One washer is to serve three shaft ends on a welding robot, each with a central M6 thread. Heights count from the face it bears on.

Two are in the wrist. There it clamps a gear hub of 25 mm diameter and must also catch the inner ring of the ball bearing on that hub. The ring is 28.8 mm across and flush with the hub. The shaft inside, 14 mm thick, ends 0.5 mm lower. All this lies in a fixed opening of 31 mm diameter and 5 mm depth, and nothing may stand out of it.

The third is on a linkage pin of 20 mm, which ends 0.5 mm below a sleeve of 24 mm outside diameter. The washer clamps the sleeve, which stands 0.2 mm proud of the fork's face round it.

The load is the screw's own pull. Grease and dust are about. 3,000 a year.

The diameter has to lie between the 25 mm hub and the 28.8 mm ring's edge. I take 28 mm: it overlaps the bearing's inner ring, keeps off its outer ring and leaves 1.5 mm all round in the opening. It also covers the 24 mm sleeve of the linkage pin, so one part does for all three places.

Because each shaft ends 0.5 mm low, the washer bears on hub or sleeve and never on the shaft.

A countersunk M6 keeps the height down. Its head is 3.7 mm deep, so a 4 mm washer hides it and stays 1 mm below the opening's rim. The hole is 6.6 mm.

It is turned from free-cutting bar, which is quick to machine and strong enough for a clamped disc, and blackened against rust.

The model, in build123d:

```python
"""End washer."""

import math
from collections import namedtuple
from build123d import *

PLAN = Plane.XY
LEAD_IN = 0.5                 # chamfer at the mouth of each seat
PITCH = {3: 0.5, 4: 0.7, 5: 0.8, 6: 1, 8: 1.25, 10: 1.5, 12: 1.5, 16: 2}      # M12 is a fine thread
CLEAR = {3: 3.4, 4: 4.5, 5: 5.5, 6: 6.6, 8: 9, 10: 11, 12: 13, 16: 18}


def polar(radius, angle, about=(0, 0)):
    return about[0] + radius * math.cos(math.radians(angle)), about[1] + radius * math.sin(math.radians(angle))


def grid(x, y, about=(0, 0)):
    return [(about[0] + i * x, about[1] + j * y) for i, j in ((1, 1), (-1, 1), (-1, -1), (1, -1))]


def discs(spots, radius):
    """An outline is the band round some discs (x, y, radius)."""
    return [(x, y, radius) for x, y in spots]


def grown(outline, by):
    return [(x, y, r + by) for x, y, r in outline]


def bearing_of(a, b):
    return math.degrees(math.atan2(b[1] - a[1], b[0] - a[0]))


Spur = namedtuple("Spur", "module teeth shift z0 z1 backlash")
BEVEL_BACKLASH = 0.035


def band(outline):
    """The wire round an outline's discs: arcs and their common tangents."""
    def reach(disc, a):
        return disc[0] * math.cos(a) + disc[1] * math.sin(a) + disc[2]
    round_trip = [max(outline, key=lambda disc: reach(disc, math.radians(a / 2 + 0.1))) for a in range(720)]
    used = [disc for disc, before in zip(round_trip, round_trip[-1:] + round_trip) if disc != before]
    if not used:
        x, y, r = round_trip[0]
        return Wire([Edge.make_circle(r, Plane((x, y, 0), (1, 0, 0), (0, 0, 1)))])
    pairs = list(zip(used, used[1:] + used[:1]))
    normals = [bearing_of(a, b) - math.degrees(math.acos((a[2] - b[2]) / math.dist(a[:2], b[:2]))) for a, b in pairs]
    edges = []
    for (a, b), start, end in zip(pairs, normals[-1:] + normals, normals):
        middle = start + (end - start) % 360 / 2
        edges.append(Edge.make_three_point_arc(*(polar(a[2], angle, a) for angle in (start, middle, end))))
        edges.append(Edge.make_line(polar(a[2], end, a), polar(b[2], end, b)))
    return Wire(edges)


def prism(plane, outline, z0, z1):
    wire = band(outline) if len(outline[0]) == 3 else Wire.make_polygon(outline)
    return plane.location * Solid.extrude(Face(Pos(0, 0, z0) * wire), (0, 0, z1 - z0))


def spun(points, plane=PLAN, at=(0, 0)):
    """A half section of (radius, height) points, revolved."""
    return plane.location * Pos(*at) * Solid.revolve(Face(Wire.make_polygon([(r, 0, z) for r, z in points])), 360, Axis.Z)


def cutters(cut):
    if cut.kind in ("pocket", "face"):
        return [prism(cut.plane, cut.spots, cut.z0, cut.z1)]
    if cut.kind in ("rim", "gland"):      # a strip of width d inside the outline
        return [prism(cut.plane, cut.spots, cut.z0, cut.z1).cut(prism(cut.plane, grown(cut.spots, -cut.d), cut.z0, cut.z1))]
    if cut.kind == "line":
        return [prism(cut.plane, discs(ends, cut.d / 2), cut.z0, cut.z1) for ends in zip(cut.spots[::2], cut.spots[1::2])]
    if cut.kind == "arc":
        rim = Wire([Edge.make_three_point_arc(*cut.spots)]).offset_2d(cut.d / 2)
        return [cut.plane.location * Solid.extrude(Face(Pos(0, 0, cut.z0) * rim), (0, 0, cut.z1 - cut.z0))]
    r, depth, way = cut.d / 2, abs(cut.z1 - cut.z0), math.copysign(1, cut.z1 - cut.z0)
    if cut.kind == "tap":
        core = r - PITCH[cut.d] / 2
        wall = [(r, 0), (r, depth), (core, depth), (core, depth + 2 * PITCH[cut.d])]
    elif cut.kind == "sink":
        head, shank = 1.14 * cut.d, CLEAR[cut.d] / 2
        wall = [(head, 0), (shank, head - shank), (shank, depth)]
    elif cut.kind == "ream":
        wall = [(r, 0), (r, depth), (r - 0.1, depth), (r - 0.1, depth + 1)]
    elif cut.kind == "seat":
        wall = [(r + LEAD_IN, 0), (r, LEAD_IN), (r, depth)]
    else:
        wall = [(r, 0), (r, depth)]
    point = 0 if cut.kind in ("recess", "seat", "groove") else wall[-1][0] * math.tan(math.radians(20))
    section = [(x, cut.z0 + way * z) for x, z in [(0, 0), *wall, (0, wall[-1][1] + point)]]
    return [spun(section, cut.plane, at) for at in cut.spots]


def remove(*solids):
    add(list(solids), mode=Mode.SUBTRACT)


def machine(cuts):
    if cuts:
        remove(*(cutter for cut in cuts for cutter in cutters(cut)))


def tip_d(gear):
    return gear.module * (gear.teeth + 2 + 2 * gear.shift)


def half_tooth(radius, teeth, shift, backlash):
    """Half the angle of a 20 degree involute tooth of module 1 at a radius."""
    alpha = math.radians(20)
    roll = math.acos(min(1, teeth / 2 * math.cos(alpha) / radius))
    thick = math.pi / 2 + 2 * shift * math.tan(alpha) - backlash
    return math.degrees(thick / teeth + math.tan(alpha) - alpha - math.tan(roll) + roll)


def spur_flank(gear, k, side):
    """One flank of a tooth: its root, and the foot, middle and tip of its curve. Tooth 0 stands on +x."""
    root, tip = gear.teeth / 2 + gear.shift - 1.25, gear.teeth / 2 + gear.shift + 1.05
    foot = max(root, gear.teeth / 2 * math.cos(math.radians(20)))
    return [polar(r * gear.module, 360 * k / gear.teeth + side * half_tooth(r, gear.teeth, gear.shift, gear.backlash / gear.module)) for r in (root, foot, (foot + tip) / 2, tip)]


def spur_gaps(gear):
    """All that the hob takes away."""
    edges = []
    for k in range(gear.teeth):
        up, down = spur_flank(gear, k, -1), spur_flank(gear, k, 1)
        edges += [Edge.make_three_point_arc(*up[1:]), Edge.make_line(up[3], down[3]), Edge.make_three_point_arc(*down[:0:-1])]
        corners = [down[1], down[0], *spur_flank(gear, k + 1, -1)[:2]]
        edges += [Edge.make_line(a, b) for a, b in zip(corners, corners[1:]) if a != b]
    waste = Face(band([(0, 0, tip_d(gear) / 2 + 2 * gear.module)]), [Wire(edges)])
    return [Pos(0, 0, gear.z0) * Solid.extrude(waste, (0, 0, gear.z1 - gear.z0))]


def cone_of(gear):
    """Pitch angle and cone distance of a bevel gear. Its apex is the origin; the teeth are stub teeth."""
    return math.degrees(math.atan2(gear.teeth, gear.mate)), gear.module * math.hypot(gear.teeth, gear.mate) / 2


def on_cone(gear, modules, toe=False):
    """(radius, height) of a point so many modules over the pitch cone, at the heel or the toe."""
    angle, length = cone_of(gear)
    z, r = polar(modules * gear.module, angle + 90, polar(length, angle))
    scale = 1 - gear.width / length if toe else 1
    return r * scale, z * scale


def bevel_flank(gear, steps):
    """One flank of the gap that lies on +x, at the heel: the root, and points along the involute up to the tip."""
    teeth = gear.teeth / math.cos(math.radians(cone_of(gear)[0]))
    foot, flank = max(-0.9, teeth / 2 * (math.cos(math.radians(20)) - 1)), []
    for height in (-1.05, *(foot + (0.95 - foot) * (k / steps) ** 1.5 for k in range(steps + 1))):
        up, across = polar(teeth / 2 + height, 180 / teeth - half_tooth(teeth / 2 + height, teeth, 0, BEVEL_BACKLASH / gear.module))
        r, z = on_cone(gear, up - teeth / 2)
        flank.append(Vector(r, across * gear.module, z))
    return flank


def gap_start(gear):
    """Where a gap begins, as a share of the cone distance; on a steep cone it runs out through the front face."""
    angle, length = cone_of(gear)
    return 0.95 - gear.width / length if angle > 60 else 0.98 * on_cone(gear, 0.8, toe=True)[1] / on_cone(gear, -1.05)[1]


def bevel_gaps(gear):
    def section(scale):
        r, z = on_cone(gear, 1.3)
        left = [p * scale for p in bevel_flank(gear, 6)]
        right, peak = [Vector(p.X, -p.Y, p.Z) for p in left], Vector(r, 0, z) * scale
        lines = [left[:2], right[:2], (left[0], right[0]), (left[-1], peak), (right[-1], peak)]
        return Wire([Edge.make_spline(left[1:]), Edge.make_spline(right[1:]), *(Edge.make_line(*ends) for ends in lines)])
    gap = Solid.make_loft([section(gap_start(gear)), section(1.02)], ruled=True)
    return [Rot(0, 0, 360 * k / gear.teeth) * gap for k in range(gear.teeth)]


WASHER_T = 4
END_WASHER, LEVER_WASHER = ([(3.3, 0), (r - 0.4, 0), (r, 0.4), (r, 3.2), (r - 0.8, WASHER_T), (6.8, WASHER_T), (3.3, 0.5)] for r in (14, 18))
section = END_WASHER
cuts = ()
teeth = None
keyway = None

with BuildPart() as part:
    with BuildSketch(Plane.XZ):
        Polygon(*section, align=None)
    revolve(axis=Axis.Z)
    machine(cuts)
    if keyway:
        remove(prism(PLAN, grid(keyway.to / 2, keyway.w / 2, (keyway.to / 2, 0)), keyway.z0, keyway.z1))
    if teeth:
        remove(*(spur_gaps(teeth) if isinstance(teeth, Spur) else bevel_gaps(teeth)))

result = part.part
```
